In free fall, liquid drifts about inside a lunar orbiter's ring-shaped peroxide tank. Six ribs, spaced round the ring, must lead it along the walls to a collecting tube and calm its sloshing. Twelve are needed a year.

Each rib lies in a plane through the tank's axis. In mm, r from that axis and y aft from the tank's mid-plane:

- Inside walls: r = 368 and 662, y = ±250. Corner radii are 123 at the bore and 147 outside.
- A weld strap covers r = 368 to 371, y = ±15.
- The collecting tube, 17 square with its screen, is centred at r = 507, y = 239.5. It is lowered in from the aft side after the ribs are welded to the aluminium bore.
- Liquid must pass freely round the ring.
- Peroxide at 3 bar on both faces; in launch, 6 g along the tank's axis and 2 g across it.

Liquid clings to the corner between a rib and a wall, so the rib follows the whole section of the tank, 0.05 mm from the walls. It is a closed band 45 mm wide, open in the middle. The opening lets peroxide move round the ring, and the band weighs about 146 g where a full plate would weigh 354.

Two notches fit the neighbours. One, 40 mm long and 3 mm deep, clears the weld strap. The other is 17.2 mm wide and open aft, so the collecting tube drops in with 0.1 mm a side; 26 mm of the band remains behind it.

Pressure is equal on both faces and does not load the rib, so 1 mm sheet will do. Aluminium 6061-T6 welds to the tank, and a laser cuts the curved outline without tooling. But a laser strays by about 0.1 mm and a spun shell of this size by about 1 mm, so a rib cut to the nominal outline, with its 0.05 mm gap, could be about 1 mm too big and jam. The finished shells are therefore measured where each rib will stand, and that rib's outline is matched to them before it is cut, with the same 0.05 mm gap. The laser's own error can still make an edge bind by about 0.05 mm; such an edge is filed before welding. The model below gives the nominal outline, from which each rib's own is corrected. Bending under launch slosh is still to be tested.

The part in OpenSCAD (millimetres):

```openscad
// Main vane.

$fn = 360;

BOND = 0.2;  // clearance of the collecting tube in its notch, both sides together
TANK_R = 515;
TANK_WALL = 3;
STRAP_WIDTH = 30;
MAIN_ARC = 150;  // outer arc
MAIN_HALF = 253;  // half depth
MAIN_BORE = 365;  // bore radius
MAIN_INNER_ARC = 126;
VANE_T = 1;
VANE_WIDTH = 45;
VANE_GAP = 0.05;  // to the walls as measured; the outline below is nominal, and each rib's is matched to its place before cutting
GALLERY_SIZE = 16;
SCREEN_T = 0.5;
GALLERY_R = TANK_R - GALLERY_SIZE / 2;
FLOOR_GAP = 2;

// Of its middle, aft of the tank's equator.
gallery_height = MAIN_HALF - TANK_WALL - FLOOR_GAP - SCREEN_T - GALLERY_SIZE / 2;

inset = TANK_WALL + VANE_GAP;
notch = GALLERY_SIZE + 2 * SCREEN_T + BOND;

// Section of the tank, drawn in by the given distance.
module outline(inset) {
    hull()
        for (side = [-1, 1]) {
            translate([MAIN_BORE + MAIN_INNER_ARC, side * (MAIN_HALF - MAIN_INNER_ARC)])
                circle(r = MAIN_INNER_ARC - inset);
            translate([TANK_R, side * (MAIN_HALF - MAIN_ARC)])
                circle(r = MAIN_ARC - inset);
        }
}

module plan() {
    difference() {
        outline(inset);
        outline(inset + VANE_WIDTH);

        // Strap
        translate([MAIN_BORE + inset, 0])
            square([2 * TANK_WALL, STRAP_WIDTH + 10], center = true);

        // Collecting tube
        translate([GALLERY_R - notch / 2, gallery_height - notch / 2])
            square([notch, VANE_WIDTH]);
    }
}

linear_extrude(height = VANE_T)
    plan();
```
